Each table axis is a low channel with a cover over it, open at both ends. Design the plate that closes an end and stops the table if it overruns.

Heights are from the channel's inner floor, sideways sizes from the middle. Channel and cover together are 155 mm wide and reach from −6 to 36. The channel's end has M4 threads at ±58, height 7; the cover's has M3 threads at ±72.5, height 30. Two rubber-like buffers, 12 mm across with M4 studs 5 mm long, stand on the inner face at ±45, height 27.

A table with its load, 9 kg at 0.8 m/s, may hit both buffers at once. Allow 720 N on each. Nothing should stick out of the outer face, where operators reach past. We make 300 machines a year with four plates each, so 1,200.

The outline follows the unit, 155 × 42 mm with 1.5 mm corners, so that the plate ends flush all round.

Thickness is set by the holes. The buffer's thread is blind, 6.5 mm deep plus the drill's point, so that the outer face stays closed; the screw heads are sunk 4.4 mm from the other side. At 10 mm, 2.4 mm remain behind the thread and 5.6 mm under the M4 heads.

Strength then follows. The buffers push about 20 mm inside the line of the screws: 720 N × 20 mm over a section of 42 × 10 mm is about 20 MPa, which is little for 6061-T6.

All holes run square to the faces, so the plate is milled from stock and turned over once for the buffers' threads, then tumbled and anodised. It has no hand, and one piece fits all four ends.

The model, in FreeCAD:

```python
"""Y end plate."""

import FreeCAD as App
import Part
from FreeCAD import Vector

FLOOR_T = 6
COVER_W = 36
BUFFER_V = 45
BUFFER_W = 27
Y_UNIT_W = 155
Y_END_T = 10
Y_FLOOR_PORT, Y_COVER_PORT = (58, 7), (72.5, 30)
PITCH = {3: 0.5, 4: 0.7, 5: 0.8, 6: 1.0, 8: 1.25}
CLEAR = {3: 3.4, 4: 4.5, 5: 5.5, 6: 6.6, 8: 9.0}
COUNTERBORE = {3: 6, 4: 7.5, 5: 9.5}
RIGHT = Vector(1, 0, 0)
LEFT = Vector(-1, 0, 0)
BOTH = (-1, 1)


def sink(part, points, out, steps):
    """Cuts round holes from the face that looks toward out."""
    for at in points:
        for across, deep in steps:
            part = part.cut(Part.makeCylinder(across / 2, deep, Vector(*at), -out))
    return part


def drill(part, points, out, d, depth):
    return sink(part, points, out, [(d, depth)])


def spot(part, points, out, d, depth):
    """A flat-bottomed hole."""
    return sink(part, points, out, [(d, depth)])


def tap(part, points, out, m, depth):
    pitch = PITCH[m]
    return sink(part, points, out, [(m, depth), (m - pitch, depth + 1.6 * pitch)])


def counterbore(part, points, out, m, depth):
    part = drill(part, points, out, CLEAR[m], depth)
    return spot(part, points, out, COUNTERBORE[m], m + 0.4)


BUFFERS = [(side * BUFFER_V, BUFFER_W) for side in BOTH]


def make_y_end_plate():
    part = Part.makeBox(Y_END_T, Y_UNIT_W, FLOOR_T + COVER_W, Vector(0, -Y_UNIT_W / 2, -FLOOR_T))
    part = part.makeFillet(1.5, [e for e in part.Edges if abs(e.Length - Y_END_T) < 1e-6])
    part = counterbore(part, [(Y_END_T, side * Y_FLOOR_PORT[0], Y_FLOOR_PORT[1]) for side in BOTH], RIGHT, 4, Y_END_T)
    part = counterbore(part, [(Y_END_T, side * Y_COVER_PORT[0], Y_COVER_PORT[1]) for side in BOTH], RIGHT, 3, Y_END_T)
    part = tap(part, [(0, *at) for at in BUFFERS], LEFT, 4, 6.5)
    return part


result = make_y_end_plate()
Part.show(result)
```
